This is the outer panel of a small drone's right wing. It is bonded to an inner panel and carries a control surface, its servo and a tip fin. Build 100 a year; pieces up to 380 × 380 × 280 mm can be made.

Datum: leading edge at the inner joint; distances aft / outboard, mm, heights from the chord plane.
- Chord: 275 at the joint, 192 at the tip, which is 147 / 363.
- Spar tube, 10 mm: enters at 75 / 0, height 3, swept back 19°, ends 315 outboard.
- Socket in the inner panel for a 5 mm peg, 8 deep: 178 / 0, height 3, parallel to the spar.
- Hinge wire, 2 mm: crosses the joint at 222 / 0, swept 10°, height 0.7, inserted from the tip. It reaches 6.5 into the inner panel, which bears it there, and ends flush with the tip. The control surface spans 1 to 339 outboard; its nose radius is 5, with a pocket for a hinge lug 167 outboard, 5.6 wide and 3.4 in radius round the wire.
- Servo cover in the lower skin: opening 56 × 66, corners 5, centred 156 / 80, turned 10°; the cover is 0.3 smaller all round and seats at height -5; 2.2 mm tapping screws on 46 × 56.
- Servo lead: comes through a 17 × 11 hole in the inner panel's end rib, centred 154 / 0, height 2.5.
- Fin: two M4 screws at 182 and 256 / 363, height 1.5.
- Lift in a 4 g pull-up: 34 N, centred 171 outboard.

The swept spar tube takes the bending, 34 N × 0.171 m / cos 19° = 6.1 N m, so the panel only has to hold its shape and pass the lift on. I make it as a hollow shell in sintered PA12, with 0.9 mm skins and a 1 mm web that joins the spar to both skins. Three 1 mm ribs stand 138, 208 and 278 mm out; holes in them save weight, and one in the inner end rib passes the servo lead. The rear corner outboard of the control surface is solid.

Behind a rear spar, a hollow of 5.6 mm radius clears the control surface's nose by 0.6 mm. A lug halfway along steadies the wire. The bore beside the tip is reamed to 2.05 mm, since it sets the play. A small pocket there lets pliers grip the wire, and the fin then covers it.

The servo opening has a ledge and four screw bosses. Two bosses in the tip take melted-in M4 inserts. The locating peg is printed on.

CAD program (build123d, mm):

```python
"""Right outer wing, drawn as the left one and mirrored at the end.

x runs forward, y to the left and z up from an origin at the aircraft's tail. The brief's datum is at (446, 312, 0) in the left wing
and at (446, -312, 0) in the result.
"""

import functools
import math
from bisect import bisect
from itertools import accumulate
from build123d import *

def sin(angle):
    return math.sin(math.radians(angle))


def cos(angle):
    return math.cos(math.radians(angle))


def tan(angle):
    return math.tan(math.radians(angle))


X, Y, Z = Vector(1, 0, 0), Vector(0, 1, 0), Vector(0, 0, 1)
ON = (Align.CENTER, Align.CENTER, Align.MIN)
UNDER = (Align.CENTER, Align.CENTER, Align.MAX)
FAR = 150  # a cut that runs right out of a piece
GLUE_GAP = 0.2
BOSS_D, INSERT_DEPTH = 8, 8  # bosses for heat-set inserts
WALL, SKIN = 1.1, 0.9
SHAFT_Z, KEEL = -16, -98
HULL = [(0, 27, 11, SHAFT_Z, -43, 0.5, 0.5), (25, 35, 15, -15, -55, 0.65, 0.55), (72, 50, 22, -12, -76, 0.95, 0.55),
        (124, 68, 26, -8, -96, 1.25, 0.42), (150, 72, 27, -5, KEEL, 1.35, 0.35), (230, 76, 28, 5, KEEL, 1.5, 0.32),
        (340, 75, 33, 13, KEEL, 1.3, 0.32), (440, 72, 37, 13, KEEL, 0.95, 0.32), (500, 69, 34, 6, KEEL, 0.7, 0.34),
        (560, 66, 29, -5, -95, 0.48, 0.37), (640, 63, 28, -8, -89, 0.42, 0.4), (700, 60, 36, -8, -83, 0.5, 0.42),
        (770, 56, 46, -6, -70, 0.55, 0.45), (825, 48, 50, -5, -48, 0.58, 0.5), (878, 40, 47, -4, -40, 0.55, 0.5),
        (920, 34, 33, -4, -37, 0.5, 0.5), (950, 32, 27, -5, -36, 0.5, 0.5)]
NOSE_X = 982
ROOT, KINK, TIP = 150, 312, 675
APEX, SWEEP = 572, 22
KINK_TRAIL, INNER_TRAIL_SWEEP, OUTER_TRAIL_SWEEP = 171, 12, 10
WING_FOIL = ((0.17, 0.165, 0.06), (0.082, 0.08, 0.07))  # nose, middle and tail weights above and below
SOLID_TRAIL = 16
RIB, END_RIB = 1, 2
OUTER_RIBS = (450, 520, 590)
CABLE_SHARE = 0.56  # the servo leads' way through the ribs
INNER_HOLES = (0.11, CABLE_SHARE, 0.7)
OUTER_HOLES = (0.11, 0.42, CABLE_SHARE)
JOINER_X = 345
SPAR_X = 425
SPAR_Z = 3
SPAR_SWEEP = 19
SPAR_D = 10
SPAR_LENGTH = 500
PEG_X, PEG_D, PEG_LENGTH = 268, 5, 8
ELEVON_TO = 652
ELEVON_CHORD = 53
HINGE_Z, HINGE_WIRE, COVE_R, COVE_LIP = 0.7, 2, 5.6, 3.6
WIRE_FROM, WIRE_LENGTH, WIRE_GRIP = -96, 375, 6
HINGE_BORE, HINGE_LEAD = 2.05, 0.8  # the bearings at both ends of an elevon are reamed, and set its play
LUG_Y, LUG_WIDTH, LUG_R = 80, 5, 3
ROD_Y = 400
BAY_AT, BAY, BAY_SEAT = (79, -22), (56, 66, 5), -5
BAY_SCREWS = [(x, y) for x in (56, 102) for y in (-50, 6)]
FIN_SCREWS = (190, 264)
FIN_SCREW_Z = 1.5


def place(origin, z_dir=Z, x_dir=None, side=1):
    """A location; with side -1, its mirror image on the right."""
    origin, z_dir, x_dir = (None if v is None else Vector(v.X, side * v.Y, v.Z) for v in (Vector(origin), z_dir, x_dir))
    return Location(Plane(origin=origin, x_dir=x_dir, z_dir=z_dir))


def lead(y):
    return APEX - y * tan(SWEEP)


def trail(y):
    return KINK_TRAIL - abs(y - KINK) * tan(OUTER_TRAIL_SWEEP if y > KINK else INNER_TRAIL_SWEEP)


def station(y):
    """A plane across the span, drawn in x and z; its normal points to the right."""
    return Plane.XZ.offset(-y)


HINGE_WAY = Vector(-sin(OUTER_TRAIL_SWEEP), cos(OUTER_TRAIL_SWEEP))
HINGE = Plane((trail(ROD_Y) + ELEVON_CHORD, ROD_Y, 0), HINGE_WAY.cross(Z), Z)
SPAR_WAY = Vector(-sin(SPAR_SWEEP), cos(SPAR_SWEEP))
SPAR_START = Vector(SPAR_X, ROOT + 4, SPAR_Z)


def eased(rows, count):
    """Rows at even steps, on curves through the given ones that never overshoot."""
    steps = [math.hypot(b[0] - a[0], 2 * max(abs(v - u) for u, v in zip(a[1:5], b[1:5]))) for a, b in zip(rows, rows[1:])]
    rates = [[(v - u) / h for u, v in zip(a, b)] for a, b, h in zip(rows, rows[1:], steps)]
    slopes = [rates[0], *([2 * p * q / (p + q) if p * q > 0 else 0 for p, q in zip(a, b)] for a, b in zip(rates, rates[1:])), rates[-1]]
    run, out = [0, *accumulate(steps)], []
    for i in range(count):
        s = i * run[-1] / (count - 1)
        k = min(bisect(run, s), len(steps)) - 1
        h, t = steps[k], (s - run[k]) / steps[k]
        out.append([(1 + 2 * t) * (1 - t) ** 2 * a + t * (1 - t) ** 2 * h * p + t * t * (3 - 2 * t) * b + t * t * (t - 1) * h * q
                    for a, b, p, q in zip(rows[k], rows[k + 1], slopes[k], slopes[k + 1])])
    return out


@functools.cache
def hull_rows(wall=0):
    """The fuselage's rows with their domed nose; with a wall, those of the room inside."""
    x, half, top, mid, keel, crown, bilge = HULL[-1]
    dome = [(x + (NOSE_X - x) * sin(a), half * cos(a), mid + (top - mid) * cos(a), mid, mid + (keel - mid) * cos(a), crown, bilge)
            for a in (15, 30, 45, 60, 72, 83)]
    rows = eased(HULL + dome, 60)
    if not wall:
        return rows
    room = []
    for before, (x, half, top, mid, keel, crown, bilge), after in zip([rows[0], *rows], rows[:-1], rows[1:]):
        side, above, below = (wall * math.hypot(1, (after[i] - before[i]) / (after[0] - before[0])) for i in (1, 2, 4))
        chine = min(max(2 * crown - 1, 0), 1)
        room.append((x, half - side * (1 + chine / 4), top - above, mid - wall * chine, keel + below, crown, bilge))
    return room


def hull_top(x):
    rows = hull_rows()
    k = bisect([row[0] for row in rows], x)
    (x0, _, z0, *_), (x1, _, z1, *_) = rows[k - 1], rows[k]
    return z0 + (z1 - z0) * (x - x0) / (x1 - x0)


def foil_height(weights, share):
    """An aerofoil's height over its chord line, in chords, at a share of the chord."""
    nose, middle, tail = weights
    return math.sqrt(abs(share)) * (1 - share) * (nose * (1 - share) ** 2 + 2 * middle * share * (1 - share) + tail * share ** 2)


def foil_side(front, back, y, weights, side, outer, swell=0, lift=(0, 0)):
    """The upper or lower curve of a section: the inside of the skin, or its outside. Swell draws it up toward the spine."""
    chord = front - SKIN - back

    def point(t):
        share = t * t
        x, z = front - SKIN - chord * share, math.copysign(chord, side * t) * foil_height(weights, share)
        z += lift[0] + (lift[1] - lift[0]) * share ** (3 if swell else 1)
        if swell and side > 0:
            z += swell * (hull_top(x) - z) * (1 - (1 - share) ** 10) * (1 - share ** 6)
        return Vector(x, y, z)

    ways = [(point(k / 14 + 1e-4) - point(k / 14 - 1e-4)).normalized() for k in range(1, 14)]
    normals = [X, *(Vector(way.Z, 0, -way.X) * side for way in ways), Z * side]
    return Edge.make_spline([point(k / 14) + normal * (SKIN * outer) for k, normal in enumerate(normals)], parameters=list(range(15)))


def foil(front, back, y, shape, outer, **more):
    upper, lower = (foil_side(front, back, y, weights, side, outer, **more) for weights, side in zip(shape, (1, -1)))
    return Wire([upper, lower, Edge.make_line(upper @ 1, lower @ 1)] if outer else [upper, lower])


def wing_foil(y, outer=True, **more):
    return foil(lead(y), trail(y), y, WING_FOIL, outer, **more)


def wing_planform(start, end):
    """Where a wing is hollow: between its end ribs, ahead of the solid trailing edge."""
    with BuildPart() as planform:
        with BuildSketch():
            Polygon((trail(start) + SOLID_TRAIL, start), (APEX, start), (APEX, end), (trail(end) + SOLID_TRAIL, end), align=None)
        extrude(amount=FAR, both=True)
    return planform.part


@functools.cache
def panel(start, end, outer=True):
    body = Solid.make_loft([wing_foil(start, outer), wing_foil(end, outer)], ruled=True)
    return body if outer else body & wing_planform(start + END_RIB, end - END_RIB)


def mid_wing(y, share):
    """The point halfway between the skins at a share of the chord, and the depth there."""
    chord = lead(y) - trail(y)
    above, below = (chord * foil_height(weights, share) for weights in WING_FOIL)
    return Vector(lead(y) - chord * share, y, (above - below) / 2), above + below


def rib_holes(y, shares):
    """Lightening and cable holes in a rib."""
    with BuildSketch(station(y)) as holes:
        for middle, depth in (mid_wing(y, share) for share in shares):
            with Locations((middle.X, middle.Z)):
                SlotOverall(0.9 * depth, round(0.6 * depth))
    return holes.sketch


def on_hinge(x, y, z):
    return HINGE.from_local_coords((x, y, z))


def hinge_section(y):
    """A plane square to the elevon's hinge, drawn in x and z from the hinge; its normal points inboard."""
    return Plane(on_hinge(0, y, HINGE_Z), HINGE.x_dir, -HINGE_WAY)


def on_wire(y):
    return place(on_hinge(0, y, HINGE_Z), HINGE_WAY)


SPAR = place(SPAR_START, SPAR_WAY)
WIRE, WIRE_ENTRY = on_wire(WIRE_FROM), on_wire(WIRE_FROM + WIRE_LENGTH - WIRE_GRIP)
KINK_PEG = place((PEG_X, KINK, SPAR_Z), SPAR_WAY)


def bay_prism(inset=0, top=BAY_SEAT):
    """The servo bay's outline, from a height out through the lower skin."""
    with BuildPart() as prism:
        with BuildSketch(HINGE.offset(top)):
            with Locations(BAY_AT):
                RectangleRounded(BAY[0] - 2 * inset, BAY[1] - 2 * inset, BAY[2] - inset)
        extrude(amount=-20)
    return prism.part


def elevon_span(start, end):
    return Solid.make_box(4 * FAR, end - start, FAR, Plane((0, start, -FAR / 2)))


def cove(radius, lip):
    """The hollow in which the elevon's nose turns, and all behind it."""
    with BuildPart() as hollow:
        with BuildSketch(hinge_section(0)):
            Circle(radius)
            with Locations((lip - FAR / 2, 0)):
                Rectangle(FAR, 40)
        extrude(amount=2 * FAR, both=True)
    return hollow.part


@functools.cache
def make_left_outer_wing():
    with BuildPart() as room:
        add(panel(KINK, TIP, False))
        with Locations(*[(JOINER_X, y, 0) for y in OUTER_RIBS]):
            Box(4 * FAR, RIB, FAR, mode=Mode.SUBTRACT)
        with Locations(HINGE * Pos(COVE_R + RIB - FAR / 2, 0, 0)):  # rear spar, and the solid tip behind it
            Box(FAR, 4 * FAR, FAR, mode=Mode.SUBTRACT)
        with Locations(place(SPAR_START, SPAR_WAY, Z)):  # web from the spar to both skins
            Box(FAR, RIB, 2 * SPAR_LENGTH, align=ON, mode=Mode.SUBTRACT)
        add(bay_prism(-WALL, BAY_SEAT + 1.5), mode=Mode.SUBTRACT)
        with Locations(*[place((x, TIP, FIN_SCREW_Z), -Y) for x in FIN_SCREWS]):
            Cylinder(BOSS_D / 2 + 0.5, INSERT_DEPTH + 3, align=ON, mode=Mode.SUBTRACT)
    with BuildPart() as wing:
        add(panel(KINK, TIP))
        add(room.part, mode=Mode.SUBTRACT)
        add(cove(COVE_R, COVE_LIP) & elevon_span(KINK - 1, ELEVON_TO), mode=Mode.SUBTRACT)
        with BuildSketch(hinge_section(LUG_Y)):  # middle hinge lug
            Circle(LUG_R)
            with Locations((COVE_R / 2, 0)):
                Rectangle(COVE_R + 1, LUG_R + 1)
        extrude(amount=LUG_WIDTH / 2, both=True)
        with Locations(KINK_PEG * Pos(0, 0, 1)):
            Cylinder(PEG_D / 2, PEG_LENGTH, align=UNDER)
        add(bay_prism(), mode=Mode.SUBTRACT)
        add(bay_prism(2, BAY_SEAT + 2), mode=Mode.SUBTRACT)
        with Locations(*[on_hinge(x, y, BAY_SEAT) for x, y in BAY_SCREWS]):
            Cylinder(3.6, 7.5, align=ON)
            Cylinder(0.85, 6.3, align=ON, mode=Mode.SUBTRACT)
        for y, shares in ((KINK, INNER_HOLES[:2]), *((y, OUTER_HOLES) for y in OUTER_RIBS), (TIP, OUTER_HOLES[1:2])):
            extrude(rib_holes(y, shares), amount=END_RIB + 1, both=True, mode=Mode.SUBTRACT)
        with Locations(SPAR):
            Cylinder((SPAR_D + GLUE_GAP) / 2, SPAR_LENGTH + 1, align=ON, mode=Mode.SUBTRACT)
        with Locations(WIRE):
            Cylinder(HINGE_BORE / 2, WIRE_LENGTH + 20, align=ON, mode=Mode.SUBTRACT)
        with Locations(on_wire(LUG_Y)):  # the middle lug is left as sintered
            Cylinder((HINGE_WIRE + GLUE_GAP) / 2, 2 * LUG_WIDTH, mode=Mode.SUBTRACT)
        with Locations(WIRE_ENTRY):  # lead-in
            Cone(HINGE_WIRE / 2, HINGE_WIRE / 2 + HINGE_LEAD, 2 * HINGE_LEAD, mode=Mode.SUBTRACT)
        with Locations(place(on_hinge(-2, WIRE_FROM + WIRE_LENGTH, HINGE_Z), Z, HINGE.x_dir)):  # room for pliers; the fin keeps the wire in
            Box(12, 2 * WIRE_GRIP, 4, mode=Mode.SUBTRACT)
        with Locations(*[place((x, TIP, FIN_SCREW_Z), -Y) for x in FIN_SCREWS]):
            Cylinder(2.5, INSERT_DEPTH + 1, align=ON, mode=Mode.SUBTRACT)
    return wing.part


piece = make_left_outer_wing()

with BuildPart() as mirrored:
    mirror(piece, Plane.XZ)

result = mirrored.part
```
